Round the torch's four jets goes a visible barrel that lets in air and carries the nozzle's front ring. Datum: the front face of the head, forward positive, on the nozzle's axis.

The head is in two halves, which close round this part from left and right. They have a lip 1.6 mm thick with a 17.4 mm hole, and behind it a room 18.4 mm across. Inside are the manifold, 14.6 mm across up to +1, with two lugs 5 mm wide running back from −2 at left and right, and a ceramic cup, 15.4 mm across, from +10.5 on. The mixing tubes take their air at +7.6, through 16 mm² in all. The ring has an 18.4 mm socket, 4 mm deep, is 20.1 mm outside, and starts at +13. Jet heads reach 250 °C. The nozzle overhangs, so each gram here makes the torch easier to tip. It should shine. 200,000 a year.

Low weight, heat and a bright surface together suggest die-cast aluminium, A380, buffed and chromed.

The halves of the head trap it: an 18.2 mm flange lies behind the lip and a 17.2 mm neck passes through it. Two notches in the flange, 5.3 mm wide, fit over the manifold's lugs and stop the barrel turning.

Air comes through three slots a side, 7.9 × 2.1 mm, which reach past the tubes' air holes. Together they open about 90 mm² for the 16 that is needed. All three on a side point the same way, so the two halves of the die form them without slides. The rims of all six are rounded by 0.3 mm, because they show, and a sharp edge takes buffing and chrome badly. The bore widens from 14.8 to 16.2 mm, which is draft for its core and also clears the ceramic.

In front, a rounded 20 mm bead gives the ring a shoulder at +13. The ring presses on a knurl of 18.44 mm, turned after casting so that the fit is true.

The part in FreeCAD (millimetres):

```python
"""Shroud. Origin on the axis at the back of the flange, 3.2 mm behind the head's front face; z forward, x to the left."""

import math

import FreeCAD as App
import Part
from FreeCAD import Vector

WIDE_GRIP = 0.04
EDGE = 0.15  # chamfer at the ends of turned pieces
GRIP_D = 30
LIP_W = 1.6
LUG_W = 5
SHROUD = dict(flange=(18.2, 1.5), neck=(17.2, LIP_W + 0.1), barrel=(19, 10.3), flare=(19.5, 1.7, 20), bead=(20, 1), knurl=(18.4 + WIDE_GRIP, 3.5))
SHROUD_IN = dict(bore=(14.8, 19.7, 16.2))
BEAD_ROUND = 12
BEAD_EDGE = 0.25
SLOT_L, SLOT_W, SLOT_PITCH, SLOT_AT = 7.9, 2.1, 3.7, 5.3


def level(steps, name):
    """Height of the upper end of the named step."""
    names = list(steps)
    return sum(steps[n][1] for n in names[:names.index(name) + 1])


SHROUD_W = -level(SHROUD, "neck")


def trace(steps, edge=0):
    """The (diameter, height) corners of a row of steps, with both ends chamfered."""
    points, z = [], 0
    for d, length, *upper in steps.values():
        points += [p for p in ((d, z), (*(upper or [d]), z + length)) if p not in points]
        z += length
    (first, _), (last, _) = points[0], points[-1]
    return [(first - 2 * edge, 0), (first, edge), *points[1:-1], (last, z - edge), (last - 2 * edge, z)] if edge else points


def round_piece(outside, inside, edge=EDGE):
    """A piece of revolution about z."""
    corners = trace(outside, edge) + trace(inside)[::-1]
    points = [Vector(d / 2, 0, z) for d, z in corners]
    profile = Part.Face(Part.makePolygon(points + points[:1]))
    return profile.revolve(Vector(0, 0, 0), Vector(0, 0, 1), 360)


def rim(shape, d, z):
    """The circular edges of diameter d at height z."""
    return [
        e for e in shape.Edges
        if isinstance(e.Curve, Part.Circle)
        and abs(e.Curve.Radius - d / 2) < 1e-5
        and abs(e.Curve.Center.z - z) < 1e-5
    ]


def slot_outline(x, y, z, r):
    """Upright slot with end radius r, across the x axis."""
    h = (SLOT_L - SLOT_W) / 2
    a, b = Vector(x, y + r, z - h), Vector(x, y + r, z + h)
    c, d = Vector(x, y - r, z + h), Vector(x, y - r, z - h)
    return Part.Wire([
        Part.LineSegment(a, b).toShape(),
        Part.Arc(b, Vector(x, y, z + h + r), c).toShape(),
        Part.LineSegment(c, d).toShape(),
        Part.Arc(d, Vector(x, y, z - h - r), a).toShape(),
    ])


def slots():
    """Cutters for the slots on the +x side, widening outwards."""
    start, length = 5, 6
    r = SLOT_W / 2
    wide_r = r + length * math.tan(math.radians(2))
    z = SLOT_AT - SHROUD_W
    return Part.makeCompound([
        Part.makeLoft([
            slot_outline(start, n * SLOT_PITCH, z, r),
            slot_outline(start + length, n * SLOT_PITCH, z, wide_r),
        ], True, True)
        for n in (-1, 0, 1)
    ])


piece = round_piece(SHROUD, SHROUD_IN)

# the bead is rounded over
flare_z = level(SHROUD, "flare")
barrel_z = level(SHROUD, "barrel")
piece = piece.makeFillet(BEAD_ROUND, rim(piece, SHROUD["flare"][2], flare_z))
piece = piece.makeFillet(BEAD_EDGE, rim(piece, SHROUD["flare"][0], barrel_z))

# all six slots have rounded rims; the revolve's seam is first turned between two of them, as a slot across it is no inner wire
# there it also runs into a notch, which leaves the flange's faces whole
piece = piece.rotated(Vector(0, 0, 0), Vector(0, 0, 1), 11.2)
piece = piece.cut(slots()).cut(slots().rotated(Vector(0, 0, 0), Vector(0, 0, 1), 180))
barrel = max((f for f in piece.Faces if isinstance(f.Surface, Part.Cylinder)), key=lambda f: f.Area)
outer = barrel.OuterWire
piece = piece.makeFillet(0.3, [edge for slot in barrel.Wires if not slot.isSame(outer) for edge in slot.Edges])

# notches for the manifold's lugs
notch_w = LUG_W + 0.3
flange_z = level(SHROUD, "flange")
piece = piece.cut(Part.makeBox(GRIP_D, notch_w, 2 * flange_z, Vector(-GRIP_D / 2, -notch_w / 2, -flange_z)))

result = piece
Part.show(result)
```
